An engraver's cutting depth is set by screwing a nose up or down round the cutter. This part carries the nose and shows the setting. Heights are from the nose's seat, upward.

- Spindle sleeve: stainless, outside thread M19 x 0.625, from +10 to +25.5 mm. It stands still.
- Spindle foot: 12.4 mm across, turns at 17,000 rpm from +6 to +9.4 mm.
- Nose: its flange, 16 mm across and 1.5 mm thick, is held against the seat by a nut with an M18 x 1 inside thread that reaches +6 mm.
- Pointer: a fixed finger, 12 mm from the axis, with its tip at +10 mm. Its M3 thumb screw locks the setting at +21 mm.
- Setting by bare fingers, readable in steps of 0.05 mm or finer.
- The nose presses with up to 25 N. Chips, dust and sweaty hands.
- 500 a year.

One turn moves the nose 0.625 mm, so 25 divisions make 0.025 mm each. On a 22 mm drum they are 2.8 mm apart, easy to read against the pointer.

The part is turned from C360 brass, which takes fine threads cleanly and runs well on the stainless sleeve. Nickel plating keeps it clean in the hand. The grip is 23 mm across and 6 mm high, 0.5 mm inside the finger, where the thumb screw can lock it. Sweaty fingers would slip on a smooth grip, so this one has a straight knurl over its whole height: 90 grooves, 0.8 mm apart and 0.3 mm deep. They are cut rather than rolled, so that the grip stays 23 mm across. Locking on the ridges can turn the ring by half a pitch at most, which is under 0.004 mm of depth.

The inside thread starts 11 mm above the seat and engages the sleeve over 13 mm, so the ring doesn't rock. Below its relief groove the bore narrows to 13 mm, clearing the spindle's foot by 0.3 mm all round and leaving a face for the nose's flange. Outside, M18 x 1 takes the nut over 6 mm, with a relief groove above. The scale's marks are milled 0.2 mm deep, which leaves 1.1 mm of wall under them.

A threading tool can't cut the inside thread full down to the shoulder, and the sleeve, which ends only 0.5 mm above that, would jam in a thread without relief. So there is a groove 1.5 mm wide and 19.4 mm across at the thread's lower end, from +9.5 to +11 mm. It costs 1 mm of engagement and 0.2 mm of the wall under the marks.

The part in CadQuery (millimetres):

```python
"""Depth ring. One turn sets 0.625 of depth; a division is 0.025. The nose's seat is at z = 102."""

import cadquery as cq

RING_THREAD = 19
RING_Z, RING_SCALE_Z, RING_D, RING_TICKS, NOSE_THREAD = (102, 126), (110, 120), 22, 25, 18
TICK_W = 1
TICK_DEPTH = 0.2


def turned(profile):
    """A profile of (diameter, z), revolved about z."""
    return cq.Workplane("XZ").polyline([(d / 2, z) for d, z in profile]).close().revolve(360, (0, 0, 0), (0, 1, 0))


RING_FLOOR, RING_BORE, RING_GRIP, TICK_R, TICK_L = 111.5, 13, 23, RING_D / 2 + TICK_W / 2 - TICK_DEPTH, 3
RELIEF_D, RELIEF_W = 19.4, 1.5  # the groove at the inside thread's lower end
KNURLS, KNURL_DEPTH = 90, 0.3  # cut, not rolled, so that the grip keeps its diameter

(low, top), (s0, s1) = RING_Z, RING_SCALE_Z
body = turned([(RING_BORE, low), (NOSE_THREAD - 1.2, low), (NOSE_THREAD, low + 0.6), (NOSE_THREAD, s0 - 2), (NOSE_THREAD - 1.4, s0 - 2), (NOSE_THREAD - 1.4, s0),
               (RING_D, s0), (RING_D, s1), (RING_GRIP, s1), (RING_GRIP, top), (RING_THREAD, top), (RING_THREAD, RING_FLOOR + RELIEF_W),
               (RELIEF_D, RING_FLOOR + RELIEF_W), (RELIEF_D, RING_FLOOR), (RING_BORE, RING_FLOOR)])
ticks = (
    cq.Workplane("XY", origin=(0, 0, s0))
    .polarArray(TICK_R, -90, 360, RING_TICKS)
    .circle(TICK_W / 2)
    .extrude(TICK_L)
)
knurls = (  # 90 degree grooves
    cq.Workplane("XY", origin=(0, 0, s1))
    .polarArray(RING_GRIP / 2, 0, 360, KNURLS)
    .polygon(4, 2 * KNURL_DEPTH)
    .extrude(top - s1)
)

result = body.cut(ticks).cut(knurls)
```
